Design the plate that carries a file's ring mechanism. Datum in mm: cover face z = 0, ring hinge y = 0, mid-length x = 0.

- Cover rivets, 4 mm: (±46.5, 0), (±27, 26.5).
- Paper posts, 4 mm: (±40, 39), seated at z = 2.8; their fixed tails need 1 mm below the sheet. Each takes 31 N sideways, 25 mm up.
- Ring wire, 4 mm: turns at z = 3.3, held between x = ±26 and ±32.5.
- Leaf spring, 0.3 × 40 mm: anchored behind y = −3. Two dimples under its tail, 1.8 mm wide and 0.3 mm deep, at (±12, −5.2).
- Lever: 3.6 mm pivot tail at x = 4, z = 22.9, against a face at y = 21.25. It lands at (40, 20), z = 2.8, and stops open under x = 15, z = 21.4. It pulls up 70 N at y = 16.5.
- Clamp bar: rests at (0, 39), z = 3.2.

Sheets pass beyond y = 27, above z = 3.8. Room: x ±60, y −14 to 50. Indoors; 1,000,000 yearly.

So many heights on one plate suit a progressive die: 1.2 mm DC01 strip, nickel plated, 104 × 55 mm.

The lever's upright is bent up from a window. It leans 16° from its root, then stands square at the pivot, clear of the sheets. Its 36 mm root sees 70 × 11 = 770 Nmm, or 89 MPa on average. The slit ends will see more and need a life test.

Two embossed ribs lift the posts by 1.6 mm, leaving 0.6 mm under their tails. Both ribs reach back toward the hinge, and one of them catches the lever. A 2 mm emboss seats the clamp bar, and a lanced lug stops the open lever.

Two tabs curl 270° round the ring wire, and the back edge folds down on the spring's tail, which two small holes locate. Both are closed at assembly.

CAD program (CadQuery, mm):

```python
"""Base. Set at assembly: the hinge tabs are curled round the arch wire, and the hem is folded down on the spring's tail."""

import cadquery as cq
from math import cos, pi, radians, sin

PITCH = 80  # ISO 838: 6 mm holes, 80 apart, 12 from the paper's edge
WIRE = 4
BASE_L, BASE_W, BASE_T, BASE_R, BASE_BACK = 104, 55, 1.2, 6, -9.5
SLIT = 1.3
ENTRY = 0.2  # posts and rivets enter their holes with this play
POST_Y = 39
RIB_L, RIB_W, RIB_H = 27, 7.5, 1.6  # each post stands on the end of a rib
RIB_Y = POST_Y - (RIB_L - RIB_W) / 2
SEAT_L, SEAT_W, SEAT_H = 30, 6, 2  # carries the compressor bar when there is no paper
RIVET_HOLES = [(-46.5, 0), (46.5, 0), (-27, 26.5), (27, 26.5)]  # the setting tool passes arches, lever and bar
TAB_X, TAB_W, CURL_R, CURL = 29.4, 6, WIRE / 2 + 0.1, 270
HINGE_Z = BASE_T + CURL_R
TAB_LENGTH = radians(CURL) * (CURL_R + BASE_T / 2)
HEM_L, HEM_R, HEM_TURN = 42, 0.6, 210  # the back edge, folded down on the spring's tail
HEM_Y = BASE_BACK + BASE_T + HEM_R
CRANK_Y = 16.5
CRANK_Z = 4
END_PLAY = 0.15
RIVET = (8, 4, 4, 1.2)
PIVOT_RIVET = (10, 5, 3.6, 1.5)
RIVET_HOLE = RIVET[1] + ENTRY
PIVOT_PLAY, ROLLER_PLAY, SIDE_PLAY = 0.2, 0.25, 0.1
ROLLER_WAIST = 6.5
ROLLER_L = 5
ARM = 14
OVER_CENTRE = 8
LEVER_T = 2
ELBOW_Y = -ARM * cos(radians(OVER_CENTRE))  # the roller's pin, from the pivot
LEVER_Z = CRANK_Z + (WIRE + ROLLER_WAIST - ROLLER_PLAY) / 2 - ELBOW_Y
PIVOT_X = 4
PIVOT_Z = LEVER_Z - PIVOT_PLAY / 2
UPRIGHT_Y = CRANK_Y + ROLLER_L / 2 + END_PLAY + LEVER_T + SIDE_PLAY  # the lever's side
UPRIGHT_H, UPRIGHT_W, UPRIGHT_R, UPRIGHT_LEAN, SLOPE_L = PIVOT_Z + 4, 36, 4, 16, 14
ROOT_R, K_FACTOR = BASE_T, 0.38
ROOT_Y = UPRIGHT_Y + ROOT_R + BASE_T + SLOPE_L * sin(radians(UPRIGHT_LEAN))
KINK_Z = ROOT_R + BASE_T + SLOPE_L * cos(radians(UPRIGHT_LEAN))  # above this it stands square
FLAP_Y = ROOT_Y - pi / 2 * (ROOT_R + K_FACTOR * BASE_T) - SLOPE_L + KINK_Z  # less a height on the upright: its y in the flat
STOP_X, STOP_Z, STOP_W, STOP_L = 11, -1.5, 4, 3  # a lanced lug, from the pivot, which ends the lever's lift
SPRING_T = 0.3
DIMPLE_HOLE = 2
DIMPLES = [(-12, -5.2), (12, -5.2)]
HEM_LEG = (HEM_R * (1 - cos(radians(HEM_TURN))) - SPRING_T) / -sin(radians(HEM_TURN))
WINDOW_W = UPRIGHT_W + 2 * SLIT
WINDOW_Y = (FLAP_Y - UPRIGHT_H - SLIT, ROOT_Y + SLIT / 2)


def blank(length, width, x, y):
    """A rectangle of sheet, centred on (x, y)."""
    return cq.Workplane("XY", origin=(x, y, 0)).rect(length, width).extrude(BASE_T)


def rounded(length, width, radius, x, y):
    """A blank with round corners."""
    return blank(length, width, x, y).edges("|Z").fillet(radius)


def bend(radius, thickness, angle, width):
    """A bend about the x axis, from below it round toward +y."""
    return (
        cq.Workplane("XZ")
        .moveTo(0, -radius - thickness / 2)
        .rect(width, thickness)
        .revolve(angle, (0, 0, 0), (1, 0, 0))
        .val()
    )


def straight(radius, thickness, length, width):
    """The flat sheet that follows a bend, along +y from below the x axis."""
    return (
        cq.Workplane("XY", origin=(0, 0, -radius - thickness))
        .box(width, length, thickness, centered=(True, False, False))
        .val()
    )


def emboss(sheet, length, width, height, thickness, x, y):
    """Raises a round-ended flat top, with walls at 45 degrees, from a sheet that lies on z = 0."""
    form = (
        cq.Workplane("XY", origin=(x, y, 0))
        .slot2D(max(length, width) + 2 * height, min(length, width) + 2 * height, 90 if width > length else 0)
        .extrude(height, taper=45)
    )
    return sheet.union(form.translate((0, 0, thickness))).cut(form)


def make_upright():
    """Bent up from the base's window: the root, a slope, and a square land for the lever's head."""
    root = cq.Location((0, ROOT_Y, BASE_T + ROOT_R), (0, 0, 1), 180)
    slope = root * cq.Location((0, 0, 0), (1, 0, 0), 90 - UPRIGHT_LEAN)
    stop_x, stop_z = PIVOT_X + STOP_X, PIVOT_Z + STOP_Z + STOP_W / 2
    land = (
        cq.Workplane("XZ", origin=(0, UPRIGHT_Y, 0))
        .moveTo(0, (KINK_Z + UPRIGHT_H) / 2)
        .rect(UPRIGHT_W, UPRIGHT_H - KINK_Z)
        .extrude(-BASE_T)
        .edges("|Y")
        .edges(">Z")
        .fillet(UPRIGHT_R)
    )
    openings = (
        cq.Workplane("XZ", origin=(0, UPRIGHT_Y, 0))
        .moveTo(PIVOT_X, PIVOT_Z)
        .circle(PIVOT_RIVET[2] / 2)
        .moveTo(stop_x - STOP_L / 2, stop_z)
        .rect(STOP_L, STOP_W)
        .extrude(-BASE_T)
    )
    stop = (
        cq.Workplane("XZ", origin=(0, UPRIGHT_Y + BASE_T, 0))
        .moveTo(stop_x, stop_z)
        .rect(BASE_T, STOP_W)
        .extrude(STOP_L + BASE_T / 2)
    )
    return (
        cq.Workplane(obj=bend(ROOT_R, BASE_T, 90 - UPRIGHT_LEAN, UPRIGHT_W).moved(root))
        .union(cq.Workplane(obj=straight(ROOT_R, BASE_T, SLOPE_L, UPRIGHT_W).moved(slope)))
        .union(cq.Workplane(obj=bend(ROOT_R, BASE_T, UPRIGHT_LEAN, UPRIGHT_W).moved(slope * cq.Location((0, SLOPE_L, 0)))))
        .union(land.cut(openings).union(stop))
    )


window = (
    blank(WINDOW_W, WINDOW_Y[1] - WINDOW_Y[0], 0, sum(WINDOW_Y) / 2)
    .edges("|Z")
    .edges(">Y")
    .fillet(0.5)
    .edges("|Z")
    .edges("<Y")
    .fillet(UPRIGHT_R + SLIT)
)
plate = rounded(BASE_L, BASE_W, BASE_R, 0, BASE_BACK + BASE_W / 2).cut(window)
plate = plate.union(blank(UPRIGHT_W, SLIT, 0, ROOT_Y + SLIT / 2))
for x in (-TAB_X, TAB_X):
    plate = plate.cut(rounded(TAB_W + 2 * SLIT, TAB_LENGTH + 1.5 * SLIT, 0.5, x, (TAB_LENGTH + SLIT / 2) / 2))
    plate = plate.union(blank(TAB_W, SLIT, x, -SLIT / 2))
plate = plate.cut(rounded(HEM_L + 2 * SLIT, 4, 0.5, 0, HEM_Y + SLIT / 2 - 4 / 2))
plate = plate.union(blank(HEM_L, SLIT, 0, HEM_Y + SLIT / 2))
plate = (
    plate.faces(">Z")
    .workplane(origin=(0, 0, 0))
    .pushPoints(RIVET_HOLES)
    .hole(RIVET_HOLE)
    .faces(">Z")
    .workplane(origin=(0, 0, 0))
    .pushPoints(DIMPLES)
    .hole(DIMPLE_HOLE)
)

sheet = emboss(plate, SEAT_L, SEAT_W, SEAT_H, BASE_T, 0, POST_Y)
for x in (-PITCH / 2, PITCH / 2):
    sheet = emboss(sheet, RIB_W, RIB_L, RIB_H, BASE_T, x, RIB_Y)
sheet = (
    sheet.faces(">Z")
    .workplane(origin=(0, 0, 0))
    .pushPoints([(-PITCH / 2, POST_Y), (PITCH / 2, POST_Y)])
    .hole(WIRE + ENTRY)
)

upright = make_upright()
hem = cq.Location((0, HEM_Y, BASE_T + HEM_R), (0, 0, 1), 180)
hem_end = hem * cq.Location((0, 0, 0), (1, 0, 0), HEM_TURN)
base = (
    sheet.union(upright)
    .union(cq.Workplane(obj=bend(HEM_R, BASE_T, HEM_TURN, HEM_L).moved(hem)))
    .union(cq.Workplane(obj=straight(HEM_R, BASE_T, HEM_LEG, HEM_L).moved(hem_end)))  # the rest of the hem, straight
)
for x in (-TAB_X, TAB_X):
    base = base.union(cq.Workplane(obj=bend(CURL_R, BASE_T, CURL, TAB_W).moved(cq.Location((x, 0, HINGE_Z)))))

result = base
```
